This block sits on the cylinder of a steady rest and holds the check valve that keeps the shaft gripped if the oil supply fails. Datum: the middle of its seat; x forward, y across, z up.

- Cylinder ports in the seat: clamping at x −32, y −58; opening at x 85, y 0. Each is sealed by a 14 x 2.5 mm O-ring.
- M10 threads in the cylinder at x ±36, y ±90.
- Check valve: size 12 cartridge, 1 1/16-12 UN, in a cavity 94 mm deep. Pilot oil enters 34 mm down and supply oil 55 mm down; the clamped oil is at the nose. Its hexagon is 41 mm across flats and must clear the cylinder.
- Opening pressure must also reach the pilot.
- Two G1/2 hose connections.
- 20 l/min, up to 98 bar.
- Ten a year.

All the oil ways can be straight drillings, so I mill the block from C45 and turn only the cartridge's stepped cavity.

The cavity runs backward from the front face at y −66, 36 mm above the seat. The hexagon's corners reach 23.7 mm, so they clear the cylinder by 12 mm. The clamping hose enters at y 108, and a 10.5 mm drilling right across the block meets the cavity 55 mm down. The nose ends over the clamping port.

The opening port lies at x 85, so the block has a nose out to x 118, long enough for the G1/2 thread in front of that port. The nose is only 70 mm wide, which leaves the cartridge free beside it. Its drilling runs back to x 16 and crosses a narrower one that leads to the pilot.

At 20 l/min the oil moves at 3.8 m/s in the 10.5 mm ways. The block is 64 mm high, and its four M10 screws are sunk.

CAD program (build123d, mm):

```python
"""Valve block."""

from build123d import *

X, Y, Z = Vector(1, 0, 0), Vector(0, 1, 0), Vector(0, 0, 1)
SIDES = (1, -1)
HANG = (Align.CENTER, Align.CENTER, Align.MAX)
PITCH = {6: 1, 8: 1.25, 10: 1.5, 12: 1.75, 16: 2, 20: 2.5, 24: 3, 30: 3.5, 36: 4}
G12 = (20.96, 1.814)
CLAMP_Z = 58
VALVE_L = 110
VALVE_W = 216
VALVE_H = 64
VALVE_NOSE = 118
VALVE_NOSE_W = 70
VALVE_R = 8
PORT_H, CARTRIDGE_Z = 36, 66
OIL_WAY, CLAMP_X, OPEN_X, PILOT_X = 10.5, -32, 85, 21  # drillings in the valve block


def holes(at, along, d, depth, **more):
    """A row of like holes."""
    return dict(holes=[Vector(p) for p in at], along=along.normalized(), d=d, depth=depth, **more)


def tapped(at, along, thread, length, depth=None, **more):
    size, pitch = thread if isinstance(thread, tuple) else (thread, PITCH[thread])
    core = round(size - pitch, 1) if size <= 12 else round(2 * (size - pitch)) / 2
    return holes(at, along, core, depth or length + 4 * pitch, tap=size, pitch=pitch, tap_depth=length, **more)


def pairs(points, z):
    return [(x, s * y, z) for x, y, *_ in points for s in SIDES]


def mouths(row, down=0):
    return [Plane(p + row["along"] * down, z_dir=-row["along"]).location for p in row["holes"]]


def drill(*rows):
    tools = []
    for row in rows:
        steps = [(row["d"], row["depth"]), (row.get("tap"), row.get("tap_depth")), row.get("counterbore", (None, None))]
        with Locations(*mouths(row, -1)):
            tools += [Cylinder(d / 2, depth + 1, align=HANG, mode=Mode.PRIVATE) for d, depth in steps if d]
        if "countersink" in row:
            with Locations(*mouths(row)):
                tools.append(Cone(0, row["countersink"] / 2, row["countersink"] / 2, align=HANG, mode=Mode.PRIVATE))
    add(tools, mode=Mode.SUBTRACT)


def rounded(corners):
    """A polygon from (x, y) and (x, y, radius) corners."""
    with BuildSketch() as sketch:
        Polygon(*[c[:2] for c in corners], align=None)
        for x, y, radius in (c for c in corners if len(c) == 3):
            fillet(sketch.vertices().sort_by_distance((x, y, 0))[0], radius)
    return sketch.sketch


def both_halves(corners):
    return corners + [(x, -y, *radius) for x, y, *radius in reversed(corners)]


PLUG, OIL_PLUG = (12, 1.5), (8, 1)
VALVE_HOLES = holes(pairs([(-36, 90), (36, 90)], VALVE_H), -Z, 11, VALVE_H, counterbore=(18, 10))
VALVE_OUTLETS = holes([(CLAMP_X, -CLAMP_Z, 0), (OPEN_X, 0, 0)], Z, OIL_WAY, PORT_H + 6, counterbore=(19, 1.9))
CLAMP_PORT = tapped([(0, VALVE_W / 2, PORT_H)], -Y, G12, 16)  # G1/2
OPEN_PORT = tapped([(VALVE_NOSE, 0, PORT_H)], -X, G12, 16)  # G1/2, ISO 228
OPEN_WAY = holes(OPEN_PORT["holes"], -X, OIL_WAY, VALVE_NOSE - PILOT_X + 5)
CAVITY = tapped([(VALVE_L / 2, -CARTRIDGE_Z, PORT_H)], -X, (26.99, 2.117), 20, 39)  # size 12 cartridge, 1 1/16-12 UN
CAVITY_FORM = [(14.6, 0), (13.7, 3.3), (12.5, 4.5), (12.5, 39), (11.9, 41), (11.9, 63), (11.1, 65.5), (11.1, 94)]  # SAE J1926 seat, seal lead-ins
CLAMP_WAY = tapped([(0, -VALVE_W / 2, PORT_H)], Y, PLUG, 14, VALVE_W)
PILOT_WAY = tapped([(PILOT_X, VALVE_W / 2, PORT_H)], -Y, OIL_PLUG, 12, VALVE_W / 2 + CARTRIDGE_Z)
VALVE_PLAN = both_halves([(VALVE_NOSE, VALVE_NOSE_W / 2), (VALVE_L / 2, VALVE_NOSE_W / 2), (VALVE_L / 2, VALVE_W / 2), (-VALVE_L / 2, VALVE_W / 2)])


def revolved(*section):
    with BuildPart() as part:
        with BuildSketch(Plane.XZ):
            Polygon(*section, align=None)
        revolve(axis=Axis.Z)
    return part.part


with BuildPart() as block:
    extrude(rounded(VALVE_PLAN), VALVE_H)
    edges = block.edges().group_by(Axis.Z)[-1].sort_by(Axis.Y)
    fillet([edges[0], edges[-1]], VALVE_R)
    drill(VALVE_HOLES, VALVE_OUTLETS, CLAMP_PORT, OPEN_PORT, OPEN_WAY, CAVITY, CLAMP_WAY, PILOT_WAY)
    with Locations(*mouths(CAVITY)):
        add(revolved((0, 0), *[(r, -deep) for r, deep in CAVITY_FORM], (0, -CAVITY_FORM[-1][1])), mode=Mode.SUBTRACT)

result = block.part
```
